Under a chiller's deck, one part must take the pull of two port locknuts and hold a plastic drip tray down on the deck. Its origin is midway between the ports, on the deck's top; x right, y rearward, z up, in mm.

- Ports: G1/2 threads, 20.96 across, upright at (±31, 0). Locknuts of 26 across flats tighten from below.
- Tray: two sleeves, 25.5 across, end at z -9 round the threads. The rest of it stays above z -4.7, except a hose tail at (0, 58).
- Deck: 1.21 steel, underside at z -1.2. Its opening reaches x ±59.9.
- Overflow pipe: passes below at x 0, top at z -14.6.
- Load: hand forces on the tube connectors, and 0.9 bar in a 10 mm tube, which pushes sideways with 7 N, 49 above the deck.
- Cold, wet with condensation.
- One per machine, 1,000 machines yearly.

The nuts must press on two things at once: the tray's sleeves at z -9 and the deck's underside at z -1.2. A shallow channel does both. Its web carries the sleeves, and its two legs rise 7.8 mm above the web to the deck. Tightening the nuts pulls the ports' flanges and the tray down against the deck.

The legs' outer faces are at x ±64, so their inner faces land 2.2 mm outside the deck's opening. One channel spans both ports, and each steadies the other when a tube is pushed in.

I laser-cut and fold it from stainless 304, because it stays wet. At 1.9 mm it is (1.9 / 1.21)³ = 3.9 times as stiff as the deck's sheet, so it spreads the nuts' pull along the legs. It reaches down to z -10.9 and clears the overflow pipe by 3.7 mm.

It is 50 mm wide, which supports the whole of each sleeve and keeps well away from the hose tail. The holes are 21.5 mm.

The part in build123d (millimetres):

```python
"""Port clamp. Here z 0 is the top of the web, 9 below the deck's top."""

from build123d import *

PANEL_T = 1.21
CLAMP_T = 1.9
PORT_X = 31
TRAY_R = 31
PORT_HOLE = 21.5
CLAMP_DROP = 9
PORT_CLAMP_W = 50
PORT_CLAMP_X = PORT_X + TRAY_R + 2
Z = Vector(0, 0, 1)
CUT = Mode.SUBTRACT


def at_y(y):
    return Plane.XZ.offset(-y)


def at_z(z):
    return Plane.XY.offset(z)


def pair(u, v=0):
    return [(-u, v), (u, v)]


def rounded(plane, corners):
    """A polygon whose corners are (u, v) or (u, v, radius)."""
    with BuildSketch(plane) as outline:
        Polygon(*[c[:2] for c in corners], align=None)
        for u, v, radius in (c for c in corners if len(c) == 3):
            fillet(outline.vertices().sort_by_distance((u, v, 0))[0], radius)
    return outline.sketch


def fold(plane, line, length, t=PANEL_T, r=None):
    """Bent sheet, centred on the plane. The line is one face; the metal lies on its left; r is the inside radius."""
    r, points = r or t, [Vector(*p) for p in line]
    ways = [(b - a).normalized() for a, b in zip(points, points[1:])]
    near, far = [], []
    for p, a, b in zip(points, ways[:1] + ways, ways + ways[-1:]):
        q, turn = p + Z.cross(a + b) * (t / (1 + a.dot(b))), a.cross(b).Z
        radii = [(), ()] if a is b else [(r + t,), (r,)] if turn > 0 else [(r,), (r + t,)]
        near.append((p.X, p.Y, *radii[0]))
        far.append((q.X, q.Y, *radii[1]))
    extrude(rounded(plane, near + far[::-1]), length / 2, both=True)


def bosses(plane, at, d, length, taper=0, mode=Mode.ADD):
    with BuildSketch(plane) as outline:
        with Locations(*at):
            Circle(d / 2)
    extrude(outline.sketch, length, taper=taper, mode=mode)


def holes(plane, at, d, reach=3):
    bosses(plane.offset(-reach), at, d, 2 * reach, mode=CUT)


with BuildPart() as part:  # draws the tray onto the deck
    u = PORT_CLAMP_X
    fold(at_y(0), [(-u, CLAMP_DROP - PANEL_T), (-u, -CLAMP_T), (u, -CLAMP_T), (u, CLAMP_DROP - PANEL_T)], PORT_CLAMP_W, CLAMP_T)
    holes(at_z(0), pair(PORT_X), PORT_HOLE)

result = part.part
```
